We need the main member of a crawler's left track frame, left as seen from the front, 120 a year. Measure from the track's middle plane, the floor, and the point midway between the wheels (y, rear positive).

- Idler: 410 diameter, 90 wide, axis at y -978, height 270. It draws back 60 and stands up through the frame. Its slide blocks span 226.
- Roller strips, 60 wide, are welded under the frame at height 177, centred 107 either side.
- Two 150 square crossbeams, axes 370 high at y -650 and 350, butt on the inner side, 125 from the plane. Their upper halves run on over the frame.
- A bulkhead inside starts at y -208.
- The end plate that carries the travel drive is welded across the frame's tail at y 715.
- A grease valve at y -245, height 270, needs a socket of 28 outside diameter from outboard.
- Outside: a round cover on two M8 screws, 56 above and below y -277, height 270; a data plate on four M4, 176 x 106, centred at y 420, height 280.

Worst load: 24 kN from each beam, with support only at y ±978. Mud and rain.

The frame must be open below for the rollers and tensioner, and open at the nose for the idler. An inverted channel does that with one laser-cut blank and two bends, in 10 mm S355MC. This flanging grade bends to a radius of one thickness, and the bends are 12 inside.

It is 250 wide, which leaves 230 inside for the 226 of the slide blocks. The roof is at 372, so half of each beam butts on the wall and half passes over.

With support only at the ends, the moment at the rear beam is 20.3 kN x 0.628 m = 12.8 kN m. The section's 186 cm³ keeps that to 69 MPa.

The roof slot is 116 wide, 13 clear on each side of the idler, and ends 67 behind the wheel, so the 60 of draw-back is free. The 90 mm window is centred at y -265. That puts the valve 25 from its edge, enough for the socket, and leaves 12 of wall for the bulkhead's weld. The screw holes are tapped in a jig.

The part in CadQuery (millimetres):

```python
"""Left channel."""

import cadquery as cq

AXLE_Z = 270
WALL, BEND_R = 10, 12
EDGE_BREAK = 0.5  # on open edges of pieces that are too large to tumble
FRAME_W, FRAME_TOP, FRAME_FOOT = 250, 372, 177
FRAME_IN = FRAME_W / 2 - WALL
NOSE_Y, TAIL_Y = -1080, 715
NOSE_CLIP, NOSE_BROW = 45, 12
SLOT_W, SLOT_END, SLOT_R = 116, -728, 20
LID_Y = -277
LID_PCD = 112
WINDOW_Y, WINDOW_D = LID_Y + 12, 90  # it lies toward the rear under its cover, so that a deep socket goes straight onto the grease valve
LABEL_Y = 420
LABEL_Z = 280
LABEL_L = 190
LABEL_H = 120
LABEL_EDGE = 7
LID_SCREWS = [(LID_Y, AXLE_Z + LID_PCD / 2), (LID_Y, AXLE_Z - LID_PCD / 2)]
LABEL_SCREWS = [
    (LABEL_Y + a * (LABEL_L / 2 - LABEL_EDGE), LABEL_Z + b * (LABEL_H / 2 - LABEL_EDGE))
    for a in (-1, 1)
    for b in (-1, 1)
]


def bent_block(width, top, radius):
    """A block over the length of the channel, with its two upper edges rounded."""
    return (
        cq.Workplane("XY", origin=(0, NOSE_Y, FRAME_FOOT))
        .box(width, TAIL_Y - NOSE_Y, top - FRAME_FOOT, centered=(True, False, False))
        .edges("|Y and >Z")
        .fillet(radius)
    )


shoulder = FRAME_TOP - WALL - BEND_R
part = bent_block(FRAME_W, FRAME_TOP, BEND_R + WALL).cut(bent_block(2 * FRAME_IN, FRAME_TOP - WALL, BEND_R))

clip = [(NOSE_Y, FRAME_FOOT), (NOSE_Y + NOSE_CLIP, FRAME_FOOT), (NOSE_Y, FRAME_FOOT + NOSE_CLIP)]
brow = [(NOSE_Y, shoulder - NOSE_BROW), (NOSE_Y + NOSE_BROW, shoulder), (NOSE_Y + NOSE_BROW, FRAME_TOP), (NOSE_Y, FRAME_TOP)]
for corner in (clip, brow):
    part = part.cut(cq.Workplane("YZ").polyline(corner).close().extrude(FRAME_W, both=True))
part = part.edges("|Z").edges("<Y").edges("<X or >X").chamfer(EDGE_BREAK)

slot = (
    cq.Workplane("XY", origin=(0, NOSE_Y, FRAME_TOP))
    .box(SLOT_W, SLOT_END - NOSE_Y, 4 * WALL, centered=(True, False, True))
    .edges("|Z and >Y")
    .fillet(SLOT_R)
)
part = part.cut(slot)

outer_wall = cq.Workplane("YZ", origin=(-FRAME_W / 2, 0, 0))
for points, diameter in (([(WINDOW_Y, AXLE_Z)], WINDOW_D), (LID_SCREWS, 8), (LABEL_SCREWS, 4)):
    part = part.cut(outer_wall.pushPoints(points).circle(diameter / 2).extrude(WALL))

result = part
```
